- Needed: 50,000 a year. It closes the gear case of a robot's left wheel arm and forms the arm's outer pivot.
- Datum: pivot axis, with z outboard from the motor's face; x rearward, y up. Sizes in mm.
- Case rim at z 14.2: a band round circles of radius 12.1 at the pivot and 16.4 at (17.0, 4.9), (34.7, 3.6) and (50.9, −3.5), and with radius 2.6 round the last of its screw bosses. These stand at (−8.4, −2.5), (25, −12.8) and (49.3, 15).
- Two 2 mm gear pins, at the second and third of those points, end at z 15, give or take 0.5: they are ISO 2338, 14 long, and stand on the floor of their holes in the case at z 1. Their gears end at z 10.1 and 13.7.
- Wheel axle at the fourth point, ending at z 18, in a bush 8 across and 4 long. Its gear ends at z 14.0 and carries a small sprue mark.
- Skid on the case, 4.1 across, along z at (55.0, −19.1). The cover carries it on to its outer face.
- Frame bearing on the pivot: bore 6.2, z 19.7 to 23.5. The frame's wall runs back past the axle, also from z 19.7. The arm swings 30°.
- With the robot's whole weight on this wheel, the outer pivot carries up to 20 N. Hair and dust outside.

The cover holds the far ends of pins and axle, so the gears cannot tilt under load. It is a 1.8 mm plate in PC-ABS, injection moulded, with all its bosses along the draw.

The pins slip into blind holes; a press fit here would fight the case over their position. A pin that is 0.5 mm too long ends at z 15.5. Under a flat plate the holes could only go to z 15.05, and such a pin would hold the cover 0.45 mm off its case. So both holes go to z 15.6, each under a 5 mm pad outside that rises to z 16.6. This leaves a floor of 1 mm over the pin, and 3.1 mm between pad and frame. The two gear bosses reach to 0.2 mm from their gears and keep them in place.

The bush stands in a closed boss, so no hair gets to the axle's end. Round it the plate is sunk 0.5 mm: the gear runs on the bush's face, clear of its own sprue mark.

A 9 mm collar ends 0.2 mm short of the frame and sets the side play. The 6 mm journal beyond it carries its 20 N at a lever of 2.1 mm: 42 N mm / 20 mm³ = 2.1 MPa. It is hollow, with a 1.6 mm wall, so that it does not sink. The collar at its foot is 3.1 mm thick and may sink by a few hundredths, which only adds to the side play.

The part in OpenSCAD (millimetres):

```openscad
// Left arm cover.

$fn = 96;
eps = 0.01;

FINE_DRAFT = 0.5;
CASE_DRAFT = 0.75;
SMALL_HOLE = 2.5;
SMALL_BOSS = 5.2;
PIN_SLIP = 2.1;
MODULE = 0.6;
PINION_TEETH = 12;
WHEEL_TEETH = 47;
CENTRES = MODULE * (PINION_TEETH + WHEEL_TEETH) / 2;
CASE_FLOOR = 1.8;
CASE_DEEP = 14.2;
CASE_R = 16.6;
CASE_T = CASE_DEEP + CASE_FLOOR;
GEAR_L = 7.3;
AT_FIRST = 2.8;
AT_SECOND = 6.4;
TYRE_D = 63;
PIVOT_Z = 35;
ARM_X = 126;
ARM_L = 51;
ARM_TILT = asin((TYRE_D / 2 - PIVOT_Z) / ARM_L);
ARM_ARCH = acos((ARM_L - CENTRES) / 2 / CENTRES);
ARM_END_R = 12.3;
TRUNNION_D = 6;
ARM_RIB_D = 4.5;
ARM_RIB_TURN = -75;  // skid across the arm, under the axle
BUSH_D = 8;
SHORT_BUSH = 4;
WELL_X1 = 147.7;
WELL_WALL = 2;

function lean(height, draft) = abs(height) * tan(draft);

function polar(radius, angle, centre = [0, 0]) = centre + radius * [cos(angle), sin(angle)];

// A boss or a hole, d across at z0; with draft it narrows toward z1.
module peg(d, z0, z1, at = [0, 0], draft = 0) {
    translate([at[0], at[1], z0])
        rotate([z1 < z0 ? 180 : 0, 0, 0])
            cylinder(h = abs(z1 - z0), d1 = d, d2 = d - 2 * lean(z1 - z0, draft));
}

// A drafted boss that is d across at its tip, with its root sunk into the plate.
module boss(d, tip, root, at) {
    sunk = root + (root > tip ? eps : -eps);
    peg(d + 2 * lean(tip - sunk, FINE_DRAFT), sunk, tip, at, FINE_DRAFT);
}

// A drafted hole that is d across 3.4 mm below its mouth.
module pilot(d, mouth, floor_z, at = [0, 0]) {
    peg(d + 0.06, mouth, floor_z, at, FINE_DRAFT);
}

// The bore of a press fit: straight at its floor, with a drafted lead-in.
module seat(d, mouth, floor_z, at = [0, 0]) {
    side = sign(mouth - floor_z);
    straight = floor_z + 2.6 * side;
    peg(d, straight + eps * side, floor_z, at);
    peg(d + 0.02 + 2 * lean(mouth - straight, CASE_DRAFT), mouth, straight, at, CASE_DRAFT);
}

pivot = [0, 0];
first = polar(CENTRES, ARM_TILT + ARM_ARCH);
second = polar(CENTRES, ARM_TILT, first);
axle = polar(ARM_L, ARM_TILT);
ARM_RIB = polar(CASE_R - 0.5, ARM_RIB_TURN, axle);
ARM_SCREWS = [[-8.4, -2.5], [25, -12.8], [49.3, 15]];

module arm_outline(grow = 0) {
    hull() {
        translate(pivot) circle(ARM_END_R + grow, $fn = 192);
        for (at = [axle, second, first])
            translate(at) circle(CASE_R + grow, $fn = 192);
        translate(ARM_SCREWS[2]) circle(SMALL_BOSS / 2 + 0.2 + grow);
    }
}

collar = WELL_X1 - WELL_WALL - 0.2 - ARM_X;

difference() {
    union() {
        translate([0, 0, CASE_DEEP])
            linear_extrude(CASE_FLOOR) {
                arm_outline(-0.1);
                translate(ARM_RIB) circle(d = ARM_RIB_D - 0.2);
            }
        boss(5, AT_FIRST + GEAR_L + 0.2, CASE_DEEP, first);
        peg(5, AT_SECOND + GEAR_L + 0.2, CASE_DEEP + eps, second);
        // pads over the pin holes, which have room for a pin 0.5 mm too long
        for (at = [first, second])
            boss(5, CASE_T + 0.6, CASE_T, at);
        boss(9, collar, CASE_T, pivot);
        peg(TRUNNION_D, collar - eps, collar + 4.4, draft = FINE_DRAFT);
        peg(BUSH_D + 3.6, CASE_T - eps, CASE_DEEP + SHORT_BUSH + 1.2, axle);
    }

    seat(BUSH_D - 0.06, CASE_DEEP, CASE_DEEP + SHORT_BUSH, axle);
    pilot(2.8, collar + 5, CASE_T);
    peg(5, CASE_DEEP - eps, CASE_T - 1.2);
    // the bush stands out as the thrust face, clear of the gear's sprue mark
    peg(BUSH_D + 4.2, CASE_DEEP - eps, CASE_DEEP + 0.5, axle);
    for (at = [first, second])
        pilot(PIN_SLIP + 0.04, AT_FIRST + GEAR_L, CASE_T - 0.4, at);
    for (at = ARM_SCREWS)
        peg(SMALL_HOLE, 0, CASE_T + eps, at);
}
```
